This part is the floor of a puzzle tray, on which wooden blocks slide. The tray stands in a cover that is also dropped over it as a lid. Heights are from the surface the tray stands on.

- Four rails stand on its top edges, 14.5 mm high and flush with an outline of 114.6 x 139.6 mm. Their outer top edges are bevelled 0.4 mm.
- The cover is 116 x 141 mm inside and goes on from above, often tilted. It must not wedge.
- One block slides off the floor's front edge over a sill in the cover, 11 mm up. It must not meet a step up, and the step down should be 1.5 mm at most.
- A thumb presses on the floor with 100 N; the tray stands on a flat surface.
- The cover's base is solid acacia, grain lengthwise, and the two must swell alike.
- 10,000 are needed each year, for indoor use.

At 12 mm thick, the floor puts the playing surface 1 mm above the sill, so a small error in thickness still gives no step up.

The edges decide whether the lid jams. With upright sides, floor and rails would be 26.5 mm high and 114.6 mm wide, with a diagonal of over 117 mm in a cover of 116 mm. I slope all four edges inward by 12 degrees, which takes 2.6 mm off each side at the bottom. The longest diagonal now runs from the floor's top edge to the opposite rim. It is 115.5 mm across and 140.3 mm lengthwise, under 116 and 141 mm.

The top keeps its full outline and sharp edges, so that the rails have their whole width to be glued on. The lower edges and the sloping corners are bevelled 0.4 mm.

It is solid acacia with the grain lengthwise, like the cover's base. The board is planed with undercut sides, then crosscut with the blade tilted, which gives the other two slopes.

CAD program (CadQuery, mm):

```python
"""Tray floor."""

import cadquery as cq

CELL = 25
COLUMNS, ROWS = 4, 5
PLAY = 1.6  # each way; four blocks side by side swell by 1 across the grain
FIELD_W, FIELD_L = COLUMNS * CELL + PLAY, ROWS * CELL + PLAY
WALL = 6.5
PANEL_T = 6
FLOOR_Z = 18  # the playing surface
BEVEL = 0.4  # planed on the rail strip, sanded on the corners and underside of the glued tray
TRAY_W, TRAY_L = FIELD_W + 2 * WALL, FIELD_L + 2 * WALL
FLOOR_T = FLOOR_Z - PANEL_T  # a plain board that runs out under the gate
UNDERCUT = 12  # degrees; keeps the tray's diagonal under the cover's inside width, so a tilted lid can't wedge

result = (
    cq.Workplane("XY")
    .workplane(offset=FLOOR_T)
    .rect(TRAY_W, TRAY_L)
    .extrude(-FLOOR_T, taper=UNDERCUT)
    .edges("not >Z")
    .chamfer(BEVEL)
)
```
